Eight posts join the lower and upper frames of a flatbed laser cutter. Please design one post that fits all eight places. Heights count from its foot.

- **Foot:** it stands on a sill 80 mm wide.
- **Top:** a side beam's underside lies at 390 mm. The beam reaches 40 mm inward and 60 mm outward of the post's axis. Gussets 6 mm thick run 150 mm down the middle of its inner, front or rear face.
- **Corner posts:** M8 bolts enter at 100, 225 and 350 mm, from the front for a cabinet or from the rear for a cover. A tapped bar, 20 x 8 x 380 mm, stands inside behind them.
- **Outer face:** a side panel's M6 screw arrives at 45 mm.

Rolling over a hump, two posts carry all 910 kg: 4,460 N each, from castor wheels up to 163 mm inside their axes. We need 1,600 a year for dusty workshops.

One post has to suit front, rear, left and right, so I make it symmetrical: square hollow section 80 x 80 x 4 mm in S235, sawn to 390 mm, drilled and tapped. It is as wide as the sill, and its flat faces take the gussets' welds.

The load doesn't set the section. Compression gives 4,460 N/1,100 mm² = 4 N/mm² at the bolt holes, and the wheel's whole moment at most 4,460 × 163/26,000 mm³ = 28 N/mm².

The three 9 mm holes for M8 go through both the front and the rear wall, and an M6 thread through both side walls. Each post uses those it needs. A gusset on a front or rear face stands across the unused hole at 350 mm, which shows 1.5 mm on either side of it: leave out 15 mm of its weld there. In a 4 mm wall M6 has four turns, enough for a panel screw. The M8 bolts get their thread from the bar inside. That bar is 10 mm shorter than the post, which leaves 5 mm at each mouth to weld it in.

The post is painted with the frame.

CAD program (CadQuery, mm):

```python
"""Leg. Its origin lies at mid-height, 195 mm above its foot; the heights below count from the floor, 205 mm under the foot."""

import cadquery as cq

CLEAR = {3: 3.4, 4: 4.5, 5: 5.5, 6: 6.6, 8: 9}
FRAME_TOP = 675
TUBE = 80
TUBE_WALL = 4
FRAME_LOW = FRAME_TOP - TUBE
LEG_HOLES = (305, 430, 555)
SKIRT_SCREW_Z = 250
SILL_Z1 = 205


def hollow_section(w, h, wall, length):
    outer = cq.Workplane("XY").box(w, h, length).edges("|Z").fillet(2 * wall)
    inner = cq.Workplane("XY").box(w - 2 * wall, h - 2 * wall, length).edges("|Z").fillet(wall)
    return outer.cut(inner)


middle = (SILL_Z1 + FRAME_LOW) / 2
leg_holes = (
    cq.Workplane("XZ")
    .pushPoints([(0, z - middle) for z in LEG_HOLES])
    .circle(CLEAR[8] / 2)
    .extrude(TUBE, both=True)
)
skirt_holes = (
    cq.Workplane("YZ")
    .center(0, SKIRT_SCREW_Z - middle)
    .circle(6 / 2)
    .extrude(TUBE, both=True)
)  # M6: side panel

leg = hollow_section(TUBE, TUBE, TUBE_WALL, FRAME_LOW - SILL_Z1).cut(leg_holes).cut(skirt_holes)

result = leg
```
